A robot's 4.3 kg battery slides in from the front. One piece must enclose it from above, from both sides and from behind, and carry two electronic units. Axes: x across, y to the rear, z up from the base plate's top face; origin at the robot's middle.

- Pack: 156 wide, y = -115 to 81, z = 8 to 88. It gets warm. Foam pads, 6 mm thick and squeezed to 4, hold it above and behind.
- Base plate: M4 threads at x = ±92.5, y = -85 and 51; a slot through the plate, 20 x 4, at x = 0, y = 85.4.
- Suspension parts begin at x = ±99.
- In front, a sensor bracket with feet out to x = ±102 on the base plate reaches back to y = -111.
- Units on top, 0.48 and 0.33 kg: M4 fixings at x = ±66, y = -90, -18, 12 and 66.
- With the robot stood on its tail, the pack presses backwards with 42 N.
- 1,000 a year.

One sheet does all of it: 2 mm DC01, cut by laser, bent five times and zinc plated.

Its section is a hat, 160 mm wide inside, which leaves the pack 2 mm a side to slide. The crown's underside lies at z = 92, so the pads above the pack are squeezed to 4 mm. The feet end at x = ±98, 1 mm short of the suspension, and take four screws. The front edge lies at y = -108, 3 mm behind the sensor bracket, so the pack's first 7 mm stand out.

At the rear a flap 90 mm wide folds down from the crown as the pack's back stop. Held only at its top it would swing when the pack pushes, so a 16 mm tongue at its foot stands in the base plate's slot. That saves a screw behind the pack.

Eight 4 mm holes take press-in studs for the two units; these lie flush inside, so the pack can't catch on them. Six upright slots in each side, 30 x 10 mm, let out the heat.

CAD program (build123d, mm):

```python
"""Battery cover, drawn in its place in the robot: z = 0 is the floor, and the base plate's top face lies at z = 109."""

from build123d import *

def corners(x, y, about=(0, 0)):
    return [(about[0] + i * x, about[1] + j * y) for i in (1, -1) for j in (-1, 1)]


def spread(places, points):
    return [tuple((place * Pos(*point)).position)[:2] for place in places for point in points]


SHEET_T = 2
CLEAR = {3: 3.4, 4: 4.5, 5: 5.5, 6: 6.6}  # ISO 273, medium
LEAD_IN = 0.5
RADIUS = 225
HEIGHT = 317
BASE_Z = 105
BASE_T = 4
BASE_TOP = BASE_Z + BASE_T
BATTERY, BATTERY_Y = (156, 196, 80), -17  # 8 x 10 cells 18650 in holders of 19 pitch, protection board on top, wrapped
RUNNER = (16, 280, 8)
BATTERY_Z = BASE_TOP + RUNNER[2]
FOAM = (64, 30, 6)
FOAM_SQUEEZE = 2
BAY_PLAY = FOAM[2] - FOAM_SQUEEZE
BAY_Y = [BATTERY_Y + way * (BATTERY[1] / 2 + BAY_PLAY) for way in (-1, 1)]
COVER_W, COVER_FRONT, COVER_FOOT = BATTERY[0] + 8, -108, 16
COVER_Z = BATTERY_Z + BATTERY[2] + BAY_PLAY
FLAP_W, FLAP_Y, TONGUE_W = 90, BAY_Y[1] + SHEET_T, 16  # rear stop, whose tongue stands in the base plate
COVER_SCREWS = corners(92.5, 68, (0, BATTERY_Y))
EAR_X = 66
COMPUTER_Y = -54
DRIVER_Y = 39
COMPUTER_EARS, DRIVER_EARS = corners(EAR_X, 36), corners(EAR_X, 27)
BOX_STUDS = spread([Pos(0, COMPUTER_Y)], COMPUTER_EARS) + spread([Pos(0, DRIVER_Y)], DRIVER_EARS)


def bent(points, thickness):
    """Section of a folded sheet along its middle line."""
    with BuildSketch() as section:
        with BuildLine():
            FilletPolyline(*points, radius=1.5 * thickness)
        trace(line_width=thickness)
    return section.sketch


def hat(width, foot, foot_z, crown_z, thickness):
    """Section of a hat of that outer width; foot_z and crown_z are the undersides of feet and crown."""
    leg, toe, half = (width - thickness) / 2, width / 2 + foot, thickness / 2
    return bent([(-toe, foot_z + half), (-leg, foot_z + half), (-leg, crown_z + half), (leg, crown_z + half), (leg, foot_z + half), (toe, foot_z + half)], thickness)


def holes(points, d, plane=Plane.XY, depth=None):
    """Holes square to a plane: right through, or depth to each side of it."""
    with Locations(*[plane.location * Pos(*point) for point in points]):
        Cylinder(d / 2, 2 * (depth or 2 * HEIGHT), mode=Mode.SUBTRACT)


crown, flap, hem = COVER_Z + SHEET_T / 2, FLAP_Y - SHEET_T / 2, BASE_Z + LEAD_IN
with BuildPart() as cover:
    with BuildSketch(Plane.XZ.offset(-COVER_FRONT)):
        add(hat(COVER_W, COVER_FOOT, BASE_TOP, COVER_Z, SHEET_T))
    extrude(amount=COVER_FRONT - FLAP_Y + 3 * SHEET_T)
    with BuildSketch(Plane.YZ):
        add(bent([(0, crown), (flap, crown), (flap, hem)], SHEET_T))
    extrude(amount=FLAP_W / 2, both=True)
    with BuildSketch(Plane.XZ):  # leaves a tongue on the rear stop
        with Locations((0, BASE_TOP + 1)):
            Rectangle(FLAP_W, 2 * BASE_T, align=(Align.CENTER, Align.MAX))
        with Locations((0, hem)):
            RectangleRounded(TONGUE_W, 4 * BASE_T, 1, align=(Align.CENTER, Align.MIN), mode=Mode.SUBTRACT)
    extrude(amount=-RADIUS, mode=Mode.SUBTRACT)
    with BuildSketch(Plane.YZ):  # vents
        with Locations((BATTERY_Y, BASE_TOP + 30)):
            with GridLocations(22, 0, 6, 1):
                SlotOverall(30, 10, rotation=90)
    extrude(amount=COVER_W, both=True, mode=Mode.SUBTRACT)
    holes(COVER_SCREWS, CLEAR[4])
    holes(BOX_STUDS, 4)

result = cover.part
```
